- Carries the code disc of an encoder and takes the pull of the machine's coupling.
- Datum: the mounting face, z rearward.
- Coupling: 9.525 mm bore, grips 20 mm of full diameter ahead of z −8.
- Rubber seal lip runs at z −4.5.
- Two ball bearings, 10 mm bore, at z −1.5 to 6.5 and 20 to 28, fitted from opposite ends. Their inner rings are 15.1 mm outside and need a stop on the sides that face each other.
- Disc hub: bore 8.000 to 8.015 mm, z 29.6 to 38.1. It must slide by hand and leave 0.02 to 0.05 mm for adhesive.
- A board without a hole lies at z 39.
- Load: 157 N sideways at z −24.8, with 177 N axially either way; 8,000 rpm.
- Dusty air, 0 to 70 °C; 4,000 a year.

The end stands bare in the machine, so the shaft is stainless steel 303, turned from bar. Bending is greatest at the front bearing: 157 N × 27.3 mm / 98 mm³ = 44 MPa, which is low for this steel.

The diameters fall from the middle to both ends, so each bearing slides freely to its seat. A 13 mm collar between the bearings stops both inner rings and stays inside their 15.1 mm. The journals are 10.004 mm nominal, for a light press. The nose is 9.52 mm h6, ground to Ra 0.4 for coupling and seal lip. The rear stub is 7.98 mm h5, which gives the hub 0.02 to 0.041 mm of play.

One profiled wheel grinds all seats together, so they run true to each other. Reliefs 0.2 mm deep beside the collar let it finish the journals right up to the shoulders. The tip has a 0.5 mm chamfer and ends at z −29.8.

CAD program (CadQuery, mm):

```python
"""Shaft."""

import math
import cadquery as cq

EDGE = 0.4  # broken edges
PILOT_L = 7.62
BEARING_BORE = 10
BEARING_W = 8
FRONT_BEARING_Z, REAR_BEARING_Z = -1.5, 20
SHAFT_D, SHAFT_L, TIP_CHAMFER = 9.52, 22.2, 0.5  # 3/8 inch coupling seat
TIP_Z = -PILOT_L - SHAFT_L
JOURNAL_D, JOURNAL_Z, JOURNAL_END = BEARING_BORE + 0.004, -2.5, 29  # k5 bearing seats
COLLAR_D, COLLAR_Z = 13, FRONT_BEARING_Z + BEARING_W
RELIEF, RELIEF_L, RELIEF_RAMP = 0.2, 1.2, 0.8  # for the grinding wheel, at both shoulders
STUB_D, END_Z = 7.98, 38  # slip fit for the hub, with room for retaining compound


def slope(degrees):
    return math.tan(math.radians(degrees))


nose, journal, collar, stub = SHAFT_D / 2, JOURNAL_D / 2, COLLAR_D / 2, STUB_D / 2
outline = [
    (0, TIP_Z),
    (nose - TIP_CHAMFER, TIP_Z),
    (nose, TIP_Z + TIP_CHAMFER),
    (nose, JOURNAL_Z - 0.5),
    (journal, JOURNAL_Z),
    (journal, COLLAR_Z - RELIEF_L - RELIEF_RAMP),
    (journal - RELIEF, COLLAR_Z - RELIEF_L),
    (journal - RELIEF, COLLAR_Z),
    (collar, COLLAR_Z),
    (collar, REAR_BEARING_Z),
    (journal - RELIEF, REAR_BEARING_Z),
    (journal - RELIEF, REAR_BEARING_Z + RELIEF_L),
    (journal, REAR_BEARING_Z + RELIEF_L + RELIEF_RAMP),
    (journal, JOURNAL_END - EDGE),
    (journal - EDGE, JOURNAL_END),
    (stub, JOURNAL_END),
    (stub, END_Z - 1),
    (stub - slope(15), END_Z),
    (0, END_Z),
]

result = cq.Workplane("XZ").polyline(outline).close().revolve(360, (0, 0, 0), (0, 1, 0))
```
